Finished parts of up to 50 g are lifted by suction. We need the stem between a moving carriage and its rubber cup, with the vacuum passing through it.

Heights are from the carriage's lower face. A reamed 8 mm bore, chamfered to 8.6 mm at its mouth, goes up 27 mm from there, and the vacuum port, a 4.2 mm hole, enters it 24 mm up. The cup's lip must hang 25.5 mm below the face. The cup is 6 mm high; its top is a 2 mm thick collar with a 5 mm hole, and the room behind it is 6.4 mm across. Operators change it by hand, without tools.

Vacuum is 0.8 bar. If something is in the way, the cylinder pushes down with 61 N. The part itself must not work loose or leak at the bore. Two a year.

Everything on this stem is round and on one axis, so it is turned from bar and drilled from both ends. Stainless 303 cuts well and doesn't rust in the air it draws.

At the top, a spigot 10 mm long and 0.03 mm over 8 mm is pressed into the carriage. The fit holds and seals, and the spigot ends about 12 mm short of the vacuum port. The body is 14 mm across and 19.5 mm long, which puts the cup's lip 25.5 mm down. Its shoulder bears on the carriage with a ring from 8.6 to 13.2 mm across, between the two chamfers, and takes the 61 N at 0.8 MPa, so the press fit doesn't have to.

For the cup there is a 5.2 mm neck, 2 mm long, and below it a 6.4 mm barb. The collar stretches over the barb and grips the neck, 0.2 mm over its hole. It comes off with a pull. A 3 mm bore runs through.

The model, in build123d:

```python
"""Pickup. It stands upright on the z axis, with the carriage's lower face at z = 42."""

import math
from collections import namedtuple
from functools import cache
from build123d import *

UP = (0, 0, 1)
DOWN = (0, 0, -1)
PITCH = {3: 0.5, 4: 0.7, 5: 0.8, 6: 1, 8: 1.25, 10: 1.5, 12: 1.75}  # ISO 261
CLEARANCE = {3: 3.4, 4: 4.5, 5: 5.5, 6: 6.6, 8: 9}  # ISO 273
COUNTERBORE = {3: 6.5, 4: 8, 5: 10, 6: 11, 8: 15}  # DIN 974
FLAT_HEAD = 2.24  # ISO 10642: head over shank
TIGHT = 0.03  # of a turned shank in a reamed hole
DIAMOND_PINS = {6: (8, 9, 8), 8: (10, 10, 10)}  # for each hole: the shank's diameter and length, and the head's length
Extent = namedtuple("Extent", "x y z")  # each a pair, low and high


def facing(origin, normal, x_dir=None):
    """A place whose z axis is the normal."""
    return Plane(origin=origin, x_dir=x_dir, z_dir=normal).location


def pair(half):
    return (-half, half)


TUBE = 35
TUBE_WALL = 3
SLEEVE_HOLE = 14.5
NEST_TOP = 16
TOOL_TIP_Z = NEST_TOP + 0.5
CARRIAGE = Extent(pair(22), (-14, 20), (42, 92))
PICKUP_D, PICKUP_SPIGOT, PICKUP_BORE, CUP_H = 14, (8, 10), 3, 6
PICKUP_NECK, PICKUP_BARB = (5.2, 2), (6.4, 1.5)
Cut = namedtuple("Cut", "how d depth")  # how: drill, flat, sink, tap, ream or bore; depth from the mouth
Drilling = namedtuple("Drilling", "cuts through lead pitch", defaults=(False, 0, None))


def plain(d, depth):
    return Drilling((Cut("drill", d, depth),), True)


def tapped(m, depth, through=False, pitch=None):
    pitch = pitch or PITCH[m]
    core = round(m - pitch + 0.01, 1)
    return Drilling((Cut("tap", m, depth), Cut("drill", core, depth if through else round(depth + 3 * pitch, 1))), through, 0, pitch)


def reamed(d, depth, through=False):
    return Drilling((Cut("ream", d, depth), Cut("drill", d - (0.5 if d > 13 else 0.2 if through else 0.1), depth if through else depth + 1)), through, 0.3)


@cache
def hole_shape(drilling):
    first = drilling.cuts[0]
    outline, reached = [(0, 0), (first.d / 2 + drilling.lead, 0)], drilling.lead
    for cut in drilling.cuts:
        if cut.how == "sink":
            reached = cut.depth
        elif cut.depth > reached:
            outline += [(cut.d / 2, -reached), (cut.d / 2, -cut.depth)]
            reached = cut.depth
    with BuildPart() as hole:
        turned(list(dict.fromkeys(outline + [(0, -reached)])))
    return hole.part


class HoleTable:
    """Puts the holes into a piece that stands in the given frame, and lists them as its drawing does."""

    def __init__(self, builder, frame=Location()):
        self.builder, self.frame, self.blank, self.rows = builder, frame, builder.part, []

    def add(self, drilling, mouths, normal):
        shape = hole_shape(drilling)
        with Locations(*(facing(mouth, normal) for mouth in mouths)):
            add(shape, mode=Mode.SUBTRACT)
        self.rows += [(drilling, Vector(mouth), Vector(normal)) for mouth in mouths]

    def clear(self, screws, t, only=slice(None)):
        """The holes that these screws pass, in a wall t thick."""
        points, out = screws.seen_from(self.frame)
        shank = Cut("drill", CLEARANCE[screws.m], t)
        if screws.head == "dowel":
            drilling = reamed(screws.m, t, True)
        elif screws.head == "flat":
            head = round(FLAT_HEAD * screws.m + 0.1, 1)
            drilling = Drilling((Cut("sink", head, (head - shank.d) / 2), shank), True)
        elif screws.grip < t - 0.01:
            drilling = Drilling((Cut("flat", COUNTERBORE[screws.m], round(t - screws.grip, 2)), shank), True)
        else:
            drilling = Drilling((shank,), True)
        self.add(drilling, [p + out * t for p in points[only]], out)

    def tap(self, screws, t=None, only=slice(None)):
        """The holes that hold these screws or dowels: blind, or through a wall t thick."""
        points, out = screws.seen_from(self.frame)
        inside = screws.length - screws.grip
        if screws.diamond:
            d, shank, _ = DIAMOND_PINS[screws.m]
            self.add(Drilling((Cut("ream", d, shank), Cut("drill", d - 0.2, shank + 1)), lead=0.3), [points.pop()], out)
        if not points:
            return
        if screws.head == "dowel":
            drilling = reamed(screws.m, t or inside + 1, bool(t))
        else:
            drilling = tapped(screws.m, t or math.ceil(inside + 1.5 * PITCH[screws.m]), bool(t))
        self.add(drilling, points[only], out)

    def sleeve(self, bolts, only=slice(None)):
        """Through a tube: wide in the near wall for the sleeve, and to the bolt's size in the far one."""
        points, out = bolts.seen_from(self.frame)
        self.add(Drilling((Cut("drill", SLEEVE_HOLE, TUBE_WALL), Cut("drill", CLEARANCE[bolts.m], TUBE)), True), [p + out * TUBE for p in points[only]], out)

    def behind(self, bolts, t, d=None):
        """The holes of the piece that lies between the joint and the nuts."""
        points, out = bolts.seen_from(self.frame)
        self.add(plain(d or CLEARANCE[bolts.m], t), points, out)

    def set_screws(self, screws, wall, into_bore=True):
        """Tapped holes through a wall, and a little way on into the bore that they meet."""
        points, out = screws.seen_from(self.frame)
        self.add(tapped(screws.m, wall + 2.2) if into_bore else tapped(screws.m, wall, True), [p + out * wall for p in points], out)

    def finished(self, **notes):
        part = self.builder.part
        vars(part).update(blank=self.blank, holes=self.rows, **notes)
        return part


def turned(outline, mode=Mode.ADD):
    """Revolves an outline of (radius, z) about z."""
    with BuildSketch(Plane.XZ) as sketch:
        Polygon(*outline, align=None)
    revolve(sketch.sketch, Axis.Z, mode=mode)


def steps(start, *sections, lead=0.5, root=0):
    """One side of a turned outline from (diameter, z at its end), with a chamfer wherever a section stands free, and a root where it meets a shoulder."""
    outline, ds = [], [0] + [d for d, _ in sections] + [0]
    for k, (d, end) in enumerate(sections):
        edge = [min(lead, (d - other) / 4) if d > other else -root for other in (ds[k], ds[k + 2])]
        outline += [(d / 2 - edge[0], start), (d / 2, start + abs(edge[0])), (d / 2, end - abs(edge[1])), (d / 2 - edge[1], end)]
        start = end
    return list(dict.fromkeys(outline))


def shaft(start, *sections, **edges):
    return [(0, start), *steps(start, *sections, **edges), (0, sections[-1][1])]


@cache
def make_pickup():
    shoulder, top = TOOL_TIP_Z + CUP_H, CARRIAGE.z[0] + PICKUP_SPIGOT[1]
    neck = shoulder - PICKUP_NECK[1]
    outline = shaft(neck - PICKUP_BARB[1], (PICKUP_BARB[0], neck), (PICKUP_NECK[0], shoulder), (PICKUP_D, CARRIAGE.z[0]), (PICKUP_SPIGOT[0] + TIGHT, top), lead=0.4)
    with BuildPart() as pickup:
        turned(outline)
        holes = HoleTable(pickup)
        for z, way in ((top, UP), (outline[0][1], DOWN)):
            holes.add(Drilling((Cut("drill", PICKUP_BORE, (top - outline[0][1]) / 2 + 0.5),)), [(0, 0, z)], way)
    return holes.finished(outline=outline)


result = make_pickup()
```
